Each of 200,000 robot vacuums a year has one short axle that carries two drive wheels and a bevel gear, turns at about 110 rpm with up to 40 mN m, and takes 40 N at each wheel when someone leans on the machine. Measured along it from the point where the upright drive shaft's axis crosses, plastic bearings of 3.1 mm bore reach from 7.2 to 8.8 mm on both sides; the wheels have 1.98 mm bores from 9.05 to 14.7 mm and run at 12.2 mm, and the gear, with a 3.18 mm bore, sits from 3.4 to 7.05 mm on one side only. The upright shaft ends 2.4 mm above the axis, and the floor may be damp.

Steps in diameter do most of the work here, and cold heading forms them in C10C wire without cutting waste. Nickel keeps damp off.

From the gear's side inward, the sizes are 2 mm for the wheel, 3 mm for the bearing, 3.2 mm for the gear's seat and 4.2 mm for a 1 mm collar. Each part slides freely over the thinner steps and is pressed on only at its own knurl, up to a shoulder. No knurl runs in a bearing. Between the collar and the far wheel the axle is 3 mm thick, which leaves 0.9 mm under the upright shaft.

The weakest section is the step to 2 mm, 3.15 mm inside the wheel's middle. It sees 40 x 3.15/0.785 = 160 MPa, which cold-worked low-carbon steel carries. The ends stop at 14.5 mm, just inside the wheels' outer faces.

The part in build123d (millimetres):

```python
"""Axle. The knurls on the gear's seat and on both 2 mm ends stand 0.05 mm proud of the sizes here; they aren't drawn."""

from build123d import *

SHAFT_D, JOURNAL_D, SEAT_D, COLLAR_D, COLLAR_T = 2, 3, 3.2, 4.2, 1  # stepped, so that no knurl passes through a bearing and each press ends on a shoulder
AXLE_L = 29
CASE_HALF = 8.8
HUB_X = CASE_HALF + 0.25  # the wheels' shoulders
MITRE_TOE = 3.4
MITRE_HUB = 7.05


def turned(profile, mode=Mode.ADD):
    """Revolves a polygon of (radius, height) about z."""
    revolve(Plane.XZ * Face(Wire.make_polygon(profile)), Axis.Z, mode=mode)


def gear_seat():
    """The collar and the knurled seat of a mitre gear, as (radius, distance from the cones' apex)."""
    collar, seat = COLLAR_D / 2, SEAT_D / 2
    return [(collar - 0.2, MITRE_TOE - COLLAR_T), (collar, MITRE_TOE - COLLAR_T + 0.2), (collar, MITRE_TOE), (seat, MITRE_TOE),
            (seat, MITRE_HUB - 0.5), (JOURNAL_D / 2, MITRE_HUB - 0.2)]


def stub(start, end):
    """The journal's shoulder and the thin end beyond it."""
    journal, thin = JOURNAL_D / 2, SHAFT_D / 2
    return [(journal, start - 0.1), (journal - 0.1, start), (thin, start), (thin, end - 0.25), (thin - 0.25, end), (0, end)]


def axle_profile():
    end = stub(HUB_X, AXLE_L / 2)
    return [*[(r, -z) for r, z in end[::-1]], (JOURNAL_D / 2, MITRE_TOE - COLLAR_T), *gear_seat(), *end]


with BuildPart() as axle:
    turned(axle_profile())

result = axle.part
```
